- With this part the user opens and shuts the air valve on top of a vacuum pump, by hand.
- It sits on an upright stainless stem for good. Heights count from the housing's top face with the valve shut: the stem's end is knurled and 12 mm thick from 10.5 to 24.5 mm, and below that 15.8 mm.
- The stem turns twice between its own stops and rises 3.5 mm. Those stops, not this part, must end the travel.
- Torque: up to 4 Nm, sometimes with oily fingers.
- The housing may reach about 70 °C.
- Room: 37 mm round the stem's axis, up to the housing's edge.
- Quantity: 3,000 a year.

Oily fingers have to bring up to 4 Nm to a 12 mm stem. I make the knob 44 mm across its eight ribs, so finger and thumb each press with 4,000 / 44 = 91 N at the most.

It is moulded in glass-filled polyamide straight round the stem, which saves a screw and a fitting step. The grip is 14 mm long and sees a mean shear of 4,000 / (6 × 2π × 6 × 14) = 1.3 N/mm².

A solid knob would sink and cool slowly, so this one is a cup with 2.5 mm walls. A central boss, 17.5 mm thick at its root, holds the stem with about the same wall. Its end rests on the stem's thicker part. The shallow recess in the top leaves 2 mm of roof under it, and through the ribs the wall is about 4 mm thick.

The cup's edge stays at least 2 mm above the housing when shut. It can't touch down before the stem reaches its stop. Walls and ribs have 1 to 1.5° of draft.

CAD program (OpenSCAD, mm):

```openscad
// Ballast knob, the right way up. z = 0 is the cup's edge, 2 mm above the
// housing's top face with the valve shut.

$fn = 180;

KNOB_D = 44;
KNOB_H = 25;
KNOB_WALL = 2.5;
KNOB_RIBS = 8;
KNOB_SEAT = 14;
STEM_THREAD = 12;

roof = KNOB_H - KNOB_WALL;
eps = 0.01;
arc_steps = 24;

// A drafted cone that rises from its root diameter, with a rounded top edge.
// It runs on below its root by over.
module round_cone(d, height, draft, fillet, over = 0) {
    zc = height - fillet;
    rc = d / 2 - zc * tan(draft) - fillet / cos(draft);
    rotate_extrude()
        polygon(concat(
            [[0, -over], [d / 2 + over * tan(draft), -over]],
            [for (i = [0 : arc_steps])
                let (a = draft + (90 - draft) * i / arc_steps)
                [rc + fillet * cos(a), zc + fillet * sin(a)]],
            [[0, height]]
        ));
}

// A drafted boss with a fillet around its root, sunk into the floor by eps.
module boss(d, height, draft, fillet) {
    rc = d / 2 - fillet * tan(draft) + fillet / cos(draft);
    rotate_extrude()
        polygon(concat(
            [[0, -eps], [rc, -eps]],
            [for (i = [0 : arc_steps])
                let (a = 270 - (90 - draft) * i / arc_steps)
                [rc + fillet * cos(a), fillet + fillet * sin(a)]],
            [[d / 2 - height * tan(draft), height], [0, height]]
        ));
}

// A grip rib with rounded corners, drafted on all sides.
module rib(length, width, r, height, taper) {
    hull()
        for (x = [-1, 1], y = [-1, 1])
            translate([x * (length / 2 - r), y * (width / 2 - r), 0])
                cylinder(h = height, r1 = r, r2 = r - height * tan(taper));
}

difference() {
    union() {
        difference() {
            union() {
                round_cone(KNOB_D - 2.5, KNOB_H, 1.5, 2.5);
                for (i = [0 : KNOB_RIBS - 1])
                    rotate([0, 0, i * 360 / KNOB_RIBS])
                        translate([KNOB_D / 2 - 1.5, 0, 0])
                            rib(3, 9, 1, KNOB_H - 3, 1);
            }
            round_cone(KNOB_D - 2.5 - 2 * KNOB_WALL, roof, 1.5, 0.7, eps);
        }
        translate([0, 0, roof])
            mirror([0, 0, 1])
                boss(STEM_THREAD + 5.5, KNOB_SEAT, 1, 0.7);
    }

    // Stem seat
    translate([0, 0, roof - KNOB_SEAT - eps])
        cylinder(h = KNOB_SEAT + eps, d = STEM_THREAD);

    // Shallow recess in the top
    translate([0, 0, KNOB_H - 0.5])
        cylinder(h = 0.5 + eps, r1 = 30 / 2 - 0.5 * tan(30), r2 = 30 / 2 + eps * tan(30));
}
```
